Where cables leave the hollow axis of a robot's turning column, two bundles need a firm hold before they go on to the arm. This part gives it.

Take the column's axis as datum, x forward, y to the left. The seat is a machined pad about 76 square, centred on (−90, −120), with four M8 threads in a 40 mm square. The clamps stand on top in the seat's plane. Each has a foot of 84 × 40 and two M6 screws 60 apart:

- (0, −215), screws in line with y
- (−330, −130), screws in line with x
- (−250, −400), screws turned −10° from x

Keep clear of the cable tube's flange, radius 77 about the axis, and of a cast horn whose flank runs along y −33 behind it. A moving bundle tugs with up to 100 N in any direction. We build 300 a year, for dusty halls.

All three clamps lie in the plane of the pad, so a flat plate is enough: 8 mm S235, laser-cut, with the threads drilled and tapped in a jig, then powder-coated.

The outline is three arms from one seat. The straight inner edge runs at y −85, which leaves 8 to the cable tube's flange and 52 to the horn. A short tab, 70 wide, carries the clamp at (0, −215). A long arm, about 100 wide, reaches the one at y −400. The metal between them would carry nothing and is left away.

The long arm decides the thickness. A tug of 100 N at its clamp, 230 from the arm's root, makes 23 N·m. On 100 × 8 that is 22 MPa. With the twist of the strip that leads to the seat, the clamp moves by a little over 1 mm. The same 8 mm holds the M6 screws directly, so nobody has to reach under the shelf with a nut.

The model, in build123d:

```python
"""Conduit shelf."""

import math
from typing import NamedTuple
from build123d import *

X, Y, Z = Vector(1, 0, 0), Vector(0, 1, 0), Vector(0, 0, 1)
CUT = Mode.SUBTRACT
PITCH = {3: 0.5, 4: 0.7, 5: 0.8, 6: 1, 8: 1.25, 10: 1.5, 12: 1.75, 14: 1.5, 16: 2, 20: 2.5, 22: 1.5, 24: 3, 64: 2}
CLEARANCE = {3: 3.4, 4: 4.5, 5: 5.5, 6: 6.6, 8: 9, 10: 11, 12: 13.5, 16: 17.5, 20: 22}
COUNTERBORE = {4: 8, 5: 10, 6: 11, 8: 15, 10: 18, 12: 20, 16: 26, 20: 36}
DRILL_POINT = 140
STOCK = 4
LEAD_IN = 0.5
PILOT_RAMP = (2, 30)


class Holes(NamedTuple):
    """Like holes that start at points of a face which looks toward out."""
    points: list
    out: Vector
    d: float
    depth: float
    thread: bool = False
    through: bool = True
    sink: tuple = (0, 0)  # counterbore: diameter, depth
    reamed: bool = False


class Seat(NamedTuple):
    """A stepped bore, widest first, as (diameter, depth). A depth of 0 is a faced ring."""
    at: tuple
    out: Vector
    steps: list
    sealed: float = 0  # the diameter that an O-ring enters


class Flat(NamedTuple):
    """A faced pad or a pocket's floor between two opposite corners."""
    a: tuple
    b: tuple
    out: Vector
    height: float = 2 * STOCK


class Slot(NamedTuple):
    """A round-ended slot between the centres a and b."""
    a: tuple
    b: tuple
    out: Vector
    width: float
    depth: float


class Panel(NamedTuple):
    """A flat of a sheet piece: corners (x, y, radius) anticlockwise, flanges {edge: (angle, Panel)}, windows."""
    corners: list
    flanges: dict = {}
    windows: list = []


class Sheet(NamedTuple):
    thickness: float
    panel: Panel
    holes: list = []

    @property
    def radius(self):
        return 1.5 * self.thickness


def facing(at, out):
    """The plane through a point that looks toward out."""
    return Plane(at, x_dir=X if abs(out.X) < 0.01 else Y if abs(out.Y) < 0.01 else Z, z_dir=out)


def on(at, out, turn=0):
    return facing(at, out).location * Rot(0, 0, turn)


def grid(xs, ys, zs):
    return [Vector(x, y, z) for x in xs for y in ys for z in zs]


def both(size, middle=0):
    return [middle - size, middle + size]


def rectangle(x0, x1, y0, y1, r=0):
    return [(x0, y0, r), (x1, y0, r), (x1, y1, r), (x0, y1, r)]


def point(place, *p):
    return (place * Pos(Vector(*p))).position


def way(place, direction):
    return point(place, direction) - place.position


def tapped(points, out, size, depth, through=False):
    return Holes(points, out, size, depth, True, through)


def cleared(points, out, size, depth, sunk=0):
    return Holes(points, out, CLEARANCE[size], depth, sink=(COUNTERBORE[size], sunk) if sunk else (0, 0))


def exits(holes, *places):
    """Where through holes come out, on the piece that carries their piece at these places."""
    return [point(place, p - holes.out * holes.depth) for place in places or [Pos()] for p in holes.points]


CLAMP_FOOT = 10
CLAMP_HOLES = cleared(grid(both(30), [0], [CLAMP_FOOT]), Z, 6, CLAMP_FOOT)
SHELF_HOLES = cleared(grid((-110, -70), (-140, -100), [8]), Z, 8, 8)
SHELF_CLAMPS = [on((0, -215, 8), Z, -90), on((-330, -130, 8), Z, 180), on((-250, -400, 8), Z, -10)]
CONDUIT_SHELF = Sheet(8, Panel([(35, -85, 10), (-385, -85, 10), (-385, -165, 10), (-300, -175, 20), (-305, -425, 10), (-200, -440, 10), (-200, -170, 20),
                                (-35, -170, 20), (-35, -268, 10), (35, -268, 10)]),
                      [SHELF_HOLES, tapped(exits(CLAMP_HOLES, *SHELF_CLAMPS), Z, 6, 8, True)])


def rounded(corners):
    """A closed outline as (start, middle, end) of each corner's arc; a sharp corner has no middle."""
    flat, arcs = [Vector(c[0], c[1]) for c in corners], []
    for k, corner in enumerate(corners):
        here, r = flat[k], corner[2] if len(corner) > 2 else 0
        if not r:
            arcs.append((here, None, here))
            continue
        back, ahead = (flat[k - 1] - here).normalized(), (flat[(k + 1) % len(flat)] - here).normalized()
        half = math.acos(back.dot(ahead)) / 2
        leg = r / math.tan(half)
        arcs.append((here + back * leg, here + (back + ahead).normalized() * (r / math.sin(half) - r), here + ahead * leg))
    return arcs


def outline(corners):
    arcs, edges = rounded(corners), []
    for (start, middle, end), (following, _, _) in zip(arcs, arcs[1:] + arcs[:1]):
        if middle is not None:
            edges.append(Edge.make_three_point_arc(start, middle, end))
        if (following - end).length > 1e-6:
            edges.append(Edge.make_line(end, following))
    return Face(Wire(edges))


def revolved(profile):
    return Solid.revolve(Plane.XZ * outline(profile), 360, Axis.Z)


def hole_profile(h):
    sink_d, sunk = h.sink
    profile = [(0, 1), (sink_d / 2, 1), (sink_d / 2, -sunk), (h.d / 2, -sunk)] if sunk else [(0, 0), (h.d / 2, 0)]
    if h.through:
        return profile + [(h.d / 2, -h.depth), (0, -h.depth)]
    core, end = (h.d - PITCH[h.d], h.depth + 2 * PITCH[h.d]) if h.thread else (h.d, h.depth)
    tip = end + core / 2 / math.tan(math.radians(DRILL_POINT / 2))
    return profile + [(h.d / 2, -h.depth), (core / 2, -h.depth), (core / 2, -end), (0, -tip)]


def seat_profile(seat, above=40):
    profile, top = [(0, above)], above
    for d, depth in seat.steps:
        deep, angle = PILOT_RAMP if d == seat.sealed else (LEAD_IN, 45)
        profile += [(d / 2, top)] if top == above else [(d / 2 + deep * math.tan(math.radians(angle)), top), (d / 2, top - deep)]
        profile.append((d / 2, top := -depth))
    return profile + [(0, top)]


def cutters(cut):
    """The solids that a faced pad, a seat, a slot or a set of holes takes away."""
    if isinstance(cut, Holes):
        drill = revolved(hole_profile(cut))
        return [on(p, cut.out) * drill for p in cut.points]
    if isinstance(cut, Seat):
        return [on(cut.at, cut.out, 7) * revolved(seat_profile(cut))]
    if isinstance(cut, Flat):
        plane = facing(cut.a, cut.out)
        far = plane.to_local_coords(Vector(cut.b))
        return [Solid.extrude(plane * outline(rectangle(0, far.X, 0, far.Y, 10)), cut.out * cut.height)]
    run, r = Vector(cut.b) - Vector(cut.a), cut.width / 2
    return [Solid.extrude(Plane(cut.a, x_dir=run, z_dir=cut.out) * outline(rectangle(-r, run.length + r, -r, r, r)), cut.out * -cut.depth)]


def machine(*cuts):
    for kind in (Flat, Seat, Slot, Holes):
        if solids := [solid for cut in cuts if isinstance(cut, kind) for solid in cutters(cut)]:
            add(solids, mode=CUT)


def hinge(panel, edge):
    """Place and width of a flange's root: x along the edge, y away from the panel."""
    a, b = (Vector(*panel.corners[k % len(panel.corners)][:2]) for k in (edge, edge + 1))
    return Plane(b, x_dir=a - b, z_dir=Z).location, (a - b).length


def fold(sheet, panel=None, place=Pos()):
    """A sheet piece: each flat, its bends, and last the holes."""
    flat, t = panel or sheet.panel, sheet.thickness
    face = Face(outline(flat.corners).outer_wire(), [outline(w).outer_wire() for w in flat.windows])
    extrude(place * face, t, dir=way(place, Z))
    for edge, (angle, flange) in flat.flanges.items():
        root, width = hinge(flat, edge)
        centre = t + sheet.radius if angle > 0 else -sheet.radius
        add(place * root * Solid.revolve(Plane.XZ * outline(rectangle(0, width, 0, t)), abs(angle), Axis(Z * centre, X * angle)))
        fold(sheet, flange, place * root * Pos(0, 0, centre) * Rot(angle, 0, 0) * Pos(0, 0, -centre))
    if panel is None:
        machine(*sheet.holes)


sheet = CONDUIT_SHELF

with BuildPart() as part:
    fold(sheet)

result = part.part
```
